- Half of the lifting handle of a pool robot; two identical pieces are joined face to face.
- Datum: joint plane z = 0; x across the robot, y up the legs, y = 0 on the flat seat that the feet stand on.
- Feet at x = ±45. An M4 screw enters each along y and reaches 8.7 mm in. It needs an M4 lock nut, 7 mm across flats and 5 mm high, held against turning.
- Load: 120 N along y, in the middle of the grip.
- Room for a pole hook or three fingers, at least 70 x 25 mm clear.
- Sun, chlorine, wet hands.
- 80,000 halves a year.

A solid bar thick enough to hold would sink and cool slowly in the mould, so the handle is a tube, split lengthwise. The split lies in the plane of the pull, so the load doesn't peel the weld open.

Closed, the section is 14 x 19 mm with 2 mm walls. With 120 N on a 90 mm span the moment is at most 2,700 N mm. With its tapered sides and round corners the section has a modulus of about 330 mm³, so the stress is about 8 MPa, which ASA carries easily. The bow's centre line runs at y = 34 and leaves 27 mm clear under it, 76 mm wide above the feet.

The nut drops into a pocket 7.2 mm wide before welding. It pulls against a 3.2 mm end wall, and the pocket's sides keep it from turning. The legs flare toward each other by 3 mm at the feet.

Two tongues stand on one side of the middle only. Turned over, the second half brings its own tongues to the other side, so one injection mould makes both.

The model, in FreeCAD:

```python
"""Handle half."""

import math
import FreeCAD as App
import Part
from FreeCAD import Vector

handle_y, handle_len, handle_bend, handle_w, handle_t, handle_wall, handle_tongue = 45, 34, 15, 14, 19, 2, 24
handle_flare, handle_flare_l = 3, 8
handle_nut = (3.2, 5.2, 7.2)  # from the foot, pocket length, pocket width


def slope(degrees):
    return math.tan(math.radians(degrees))


def block(length, width, z0, z1, draft=1.0):
    """A block of these sizes at z0, that narrows toward z1."""
    wires = []
    for z, less in ((z0, 0), (z1, abs(z1 - z0) * slope(draft))):
        x, y = length / 2 - less, width / 2 - less
        wires.append(Part.makePolygon([Vector(-x, -y, z), Vector(x, -y, z), Vector(x, y, z), Vector(-x, y, z), Vector(-x, -y, z)]))
    return Part.makeLoft(wires, True, True)


def leg_section(x, y, w, t, radius):
    """Section across a leg: half width w at the foot of its 5 degree sides, height t, round top corners."""
    a = math.radians(5)
    mid = (a + math.pi / 2) / 2
    cx = w - (t - radius) * slope(5) - radius / math.cos(a)
    cz = t - radius

    def on_arc(side, angle):
        return Vector(x + side * (cx + radius * math.cos(angle)), y, cz + radius * math.sin(angle))

    foot_l, foot_r = Vector(x - w, y, 0), Vector(x + w, y, 0)
    side_l, side_r = on_arc(-1, a), on_arc(1, a)
    top_l, top_r = Vector(x - cx, y, t), Vector(x + cx, y, t)
    return Part.Wire([
        Part.LineSegment(foot_l, foot_r).toShape(),
        Part.LineSegment(foot_r, side_r).toShape(),
        Part.Arc(side_r, on_arc(1, mid), top_r).toShape(),
        Part.LineSegment(top_r, top_l).toShape(),
        Part.Arc(top_l, on_arc(-1, mid), side_l).toShape(),
        Part.LineSegment(side_l, foot_l).toShape(),
    ])


def handle_bar(depth):
    """Half of the handle's bow, or with depth the room inside it."""
    w, t = handle_w / 2 - depth, handle_t / 2 - depth
    foot = depth * 1.6
    bend_x, bend_y = handle_y - handle_bend, handle_len - handle_bend
    d = handle_bend * math.sqrt(0.5)
    path = Part.Wire([
        Part.LineSegment(Vector(-handle_y, foot, 0), Vector(-handle_y, bend_y, 0)).toShape(),
        Part.Arc(Vector(-handle_y, bend_y, 0), Vector(-bend_x - d, bend_y + d, 0), Vector(-bend_x, handle_len, 0)).toShape(),
        Part.LineSegment(Vector(-bend_x, handle_len, 0), Vector(bend_x, handle_len, 0)).toShape(),
        Part.Arc(Vector(bend_x, handle_len, 0), Vector(bend_x + d, bend_y + d, 0), Vector(handle_y, bend_y, 0)).toShape(),
        Part.LineSegment(Vector(handle_y, bend_y, 0), Vector(handle_y, foot, 0)).toShape(),
    ])
    section = leg_section(-handle_y, foot, w, t, 4 - depth)
    return path.makePipeShell([section], True, False)


def make_handle_half():
    start, length, width = handle_nut
    half = handle_bar(0)
    for side in (-1, 1):  # each leg flares inward at its foot
        flare = [
            leg_section(side * (handle_y - shift), y, (handle_w - 0.4) / 2, handle_t / 2 - 0.2, 4)
            for y, shift in ((0, handle_flare), (handle_flare_l, 0))
        ]
        half = half.fuse(Part.makeLoft(flare, True, True)).removeSplitter()
    half = half.cut(handle_bar(handle_wall))

    for x in (-handle_y, handle_y):  # nut pocket and screw way
        stop = block(handle_w - 3, 2, handle_t / 2 - 1.5, 0, 0.6)
        half = half.fuse(stop.translated(Vector(x, start + length + 1, 0)))
        cheek = block(1.8, length + 1, handle_t / 2 - 2.5, 0, 0.6)
        for side in (-1, 1):
            half = half.fuse(cheek.translated(Vector(x + side * (width / 2 + 0.9), start + length / 2, 0)))
        half = half.removeSplitter()
        half = half.cut(Part.makeCylinder(2.15, 12, Vector(x, -1, 0), Vector(0, 1, 0)))

    # draft on the feet
    s = slope(0.55)
    wedge = Part.Face(Part.makePolygon([
        Vector(-60, -s, -1), Vector(-60, 10 * s, 10), Vector(-60, -2, 10), Vector(-60, -2, -1), Vector(-60, -s, -1),
    ])).extrude(Vector(120, 0, 0))
    half = half.cut(wedge)

    for side in (-1, 1):  # tongues that locate the other half
        x, y = handle_tongue / 2 + 2, handle_len + side * (handle_w / 2 - handle_wall - 0.8)
        root = block(handle_tongue + 0.5, 2.2, handle_t / 2 - handle_wall - 0.1, 0)
        half = half.fuse(root.translated(Vector(x, y + side * 0.3, 0)))
        half = half.fuse(block(handle_tongue, 1.2, 0, -1.5).translated(Vector(x, y, 0)))
    return half.removeSplitter()


result = make_handle_half()
Part.show(result)
```
